A solenoid opens and shuts a polymer valve through this lever, which turns on a 3 mm pin in a 3.4 mm wide slot with its roof 10 mm above the pin's centre; the pin's centre is the datum. The 5 mm thick valve stem stands 11 mm in front, with a head 9.4 mm wide and 2.5 mm thick whose underside is 1 mm below datum when open; it must drop 1.15 mm to seat, be pressed with at least 90 N, and be lifted again on return. The plunger's 4 mm cross pin, in a 3.6 mm wide fork with its roof 4.8 mm above the pin's centre, lies 62.15 mm behind at datum height, rises 10 mm in a straight line and pulls with about 21 N, while a 7 mm wide slot in the bulkhead, 39 to 45 mm behind, spans from 4 mm below to 12 mm above. The yearly need is 400.

With the valve shut, the lever touches the head 12.2 mm in front of its pin, so 21 × 62.15 / 12.2 gives about 107 N. All the working shapes lie in one plane, so the lever is a laser-cut profile in 3.04 mm stainless 304, with only the 3.1 mm pivot hole drilled.

A 6 mm radius nose presses the valve's head and stays tangent to it as the lever turns. A jaw below the head lifts it on return. They leave 0.7 mm of play, so the lever can tilt without pinching the head.

The plunger moves straight while the lever swings 9°, which shifts its pin by 0.8 mm along the arm. A 6.4 × 4.2 mm slot takes that up. The lower edge rests on the bulkhead slot's floor when the valve is open.

The weakest section is the 5.3 mm deep neck over the notch: with the valve shut, 107 × 6 N mm gives about 45 MPa.

CAD program (CadQuery, mm):

```python
"""Valve lever. The origin is the pivot pin's centre; x points back to the plunger, y up."""

import cadquery as cq

GAUGE = 3.04
WALL_BACK = 96.35
ARRAY_Y = 40
PIVOT_Y = 51
SOLENOID_Y = WALL_BACK + 16.8
FORK_PLAY = 0.7
NOSE_R = 6
NOSE_Z = 1.5 + FORK_PLAY + NOSE_R


nose, tail = ARRAY_Y - PIVOT_Y, SOLENOID_Y - PIVOT_Y

# corners (u, v, radius)
corners = [
    (nose + 3, -4, 0), (tail + 7, -4, 2), (tail + 7, 3.6, 2), (tail - 7, 3.6, 0),
    (tail - 20, 2.5, 0), (5, 4, 0), (-2, 9, 0), (nose - 2.5, 9, 1), (nose - 2.5, 3.7, 0),
    (nose + 5.5, 3.7, 0.8), (nose + 5.5, -1.6, 0.5), (nose + 3, -1, 0),
]

lever = (
    cq.Workplane("XY")
    .polyline([(u, v) for u, v, radius in corners]).close()
    .moveTo(0, 0).circle(1.55)
    .moveTo(tail + 0.4, 0).slot2D(6.4, 4.2)
    .extrude(GAUGE / 2, both=True)
)
for u, v, radius in corners:
    if radius:
        lever = (
            lever.edges("|Z")
            .edges(cq.selectors.NearestToPointSelector((u, v, 0)))
            .fillet(radius)
        )

nose_pad = (
    cq.Workplane("XY")
    .moveTo(nose, NOSE_Z).circle(NOSE_R)
    .extrude(GAUGE / 2, both=True)
    .intersect(cq.Workplane("XY").box(7, 4, 2 * GAUGE).translate((nose + 1, 2, 0)))
)

result = lever.union(nose_pad)
```
